- Holds the two end switches inside a telescopic column, where a magnet on the moving plate passes them.
- Datum: top of the column's foot and the column's axis; distances are towards the front.
- Switches: 25 × 10 × 6 mm, 8 g, each with two M3 screws 16 mm apart. Centres 26 and 342 mm high, sensing faces 49 mm from the axis and turned towards it.
- Foot: two M4 threads, 37 mm from the axis and 8 mm to each side. A round cap of 27 mm radius lies on the axis.
- The moving plate comes down over the mast. Its window runs from 41 to 61 mm from the axis, 21 mm to one side and 25 mm to the other.
- The cart rolls over door sills: allow 1 g.
- 10 a year.

Both switches belong on one piece, so their spacing comes from one laser cut and not from two settings. The mast is an L of 3 mm aluminium 5052-H32: a 28 mm foot, one bend and an upright 352 mm tall and 30 mm wide.

A 6 mm switch whose face is 49 mm from the axis needs its seat at 55 mm. The upright fills 55 to 58 mm and leaves 3 mm to the window's front edge. At 30 mm wide it backs the 25 mm switches fully, with 6 mm free on one side and 10 mm on the other, where the leads leave the switches. Left loose, the upper switch's lead would hang in the window, and the moving plate could catch it. So the upright has three pairs of plain 3 mm holes for cable ties, 100, 180 and 260 mm high, 4 and 10 mm from its centre line on the leads' side, which hold that lead against its rear face. The ties' heads go on that face too, as there is no room for them in front.

A mast this slender sways. At 1 g its own 0.83 N bends the top by about 1 mm and the upper switch adds 0.2 mm, together 1.2 of the 3 mm. The bend can take more than the rest: a usual error of 1° moves the top by 6 mm, and the plate would strike the mast. So the upright is trued after folding, its top within 1 mm of square to the foot, which leaves 0.8 mm. At the highest tie, 1 mm thick, 0.5 mm is left.

The switches screw into M3 threads in the sheet. The foot ends 30 mm from the axis, 3 mm clear of the cap.

CAD program (build123d, mm):

```python
"""Switch mast."""

from build123d import *

X = Vector(1, 0, 0)
Z = Vector(0, 0, 1)
SIDES = (-1, 1)
CLEAR = {1.6: 1.8, 2: 2.4, 3: 3.4, 4: 4.5, 5: 5.5, 6: 6.6, 8: 9, 12: 13}
SWITCH_BEYOND = 5
SKIRT_Z = 128
FLOOR_T = 8
DECK_FLOOR = SKIRT_Z + FLOOR_T
RISER_H = 60
LIFT = (-139, 167)  # the moving plate's hard stops, from its height as drawn; the end switches trip 3 before them, which leaves a travel of 300
FOOT_Z = DECK_FLOOR + RISER_H
FOOT_H = 32
FOOT_TOP = FOOT_Z + FOOT_H
CAP_T = 3
NUT_FLANGE = (55, 12)
NUT_UNDER = 12
NUT_Z = FOOT_TOP + CAP_T - LIFT[0]
NUT_PLATE_Z, NUT_PLATE_T = NUT_Z + NUT_UNDER + NUT_FLANGE[1], 8
MAST_X, MAST_W, MAST_T, MAST_H, MAST_FOOT, MAST_SCREWS = -58, 30, 3, 352, 28, ((-37, -8), (-37, 8))
MAST_WINDOW = (20, 46)
MAST_WINDOW_AT = (MAST_X + 7, 2)
SENSOR_PITCH = 16
TIE_HOLES_Y, TIE_HOLES_Z = (4, 10), (100, 180, 260)  # plain holes, a pair for each cable tie on the upper switch's lead; the ties' heads go at the rear
LIFT_MAGNET = Vector(MAST_WINDOW_AT[0] + MAST_WINDOW[0] / 2, 0, NUT_PLATE_Z + NUT_PLATE_T / 2)
MAST_SENSORS_Z = [LIFT_MAGNET.Z + end + s * SWITCH_BEYOND for s, end in zip(SIDES, LIFT)]


def drill(points, way, d, depth, lead_in=0):
    """Holes that enter at the points and run along way."""
    with Locations(*[Plane(p, z_dir=way) for p in points]):
        Cylinder(d / 2, depth, align=(Align.CENTER, Align.CENTER, Align.MIN), mode=Mode.SUBTRACT)
        if lead_in:
            Cone(d / 2 + lead_in, d / 2, lead_in, align=(Align.CENTER, Align.CENTER, Align.MIN), mode=Mode.SUBTRACT)


def level(points, z):
    return [(x, y, z) for x, y in points]


def folded(path, t, plane):
    """The section of a sheet whose middle follows a square-cornered path; each bend has an inner radius of one thickness."""
    points = [Vector(p) for p in path]
    lefts = [Z.cross((b - a).normalized()) * (t / 2) for a, b in zip(points, points[1:])]
    shifts = [lefts[0], *(a + b for a, b in zip(lefts, lefts[1:])), lefts[-1]]
    with BuildSketch(plane) as sketch:
        Polygon(*[p + s for p, s in zip(points, shifts)], *[p - s for p, s in zip(points[::-1], shifts[::-1])], align=None)
        for k in range(1, len(points) - 1):
            inward = shifts[k] if lefts[k - 1].cross(lefts[k]).Z > 0 else -shifts[k]
            fillet(sketch.vertices().sort_by_distance(points[k] + inward)[0], t)
            fillet(sketch.vertices().sort_by_distance(points[k] - inward)[0], 2 * t)
    return sketch.sketch


x = MAST_X + MAST_T / 2
with BuildPart() as mast:
    extrude(folded([(MAST_X + MAST_FOOT, MAST_T / 2), (x, MAST_T / 2), (x, MAST_H)], MAST_T, Plane.XZ), MAST_W / 2, both=True)  # trued after folding, its top within 1 of square to the foot
    drill(level(MAST_SCREWS, 0), Z, CLEAR[4], MAST_T)
    drill([(MAST_X, s * SENSOR_PITCH / 2, z - FOOT_TOP) for s in SIDES for z in MAST_SENSORS_Z], X, 3, MAST_T)
    drill([(MAST_X, y, z) for y in TIE_HOLES_Y for z in TIE_HOLES_Z], X, 3, MAST_T)

result = mast.part
```
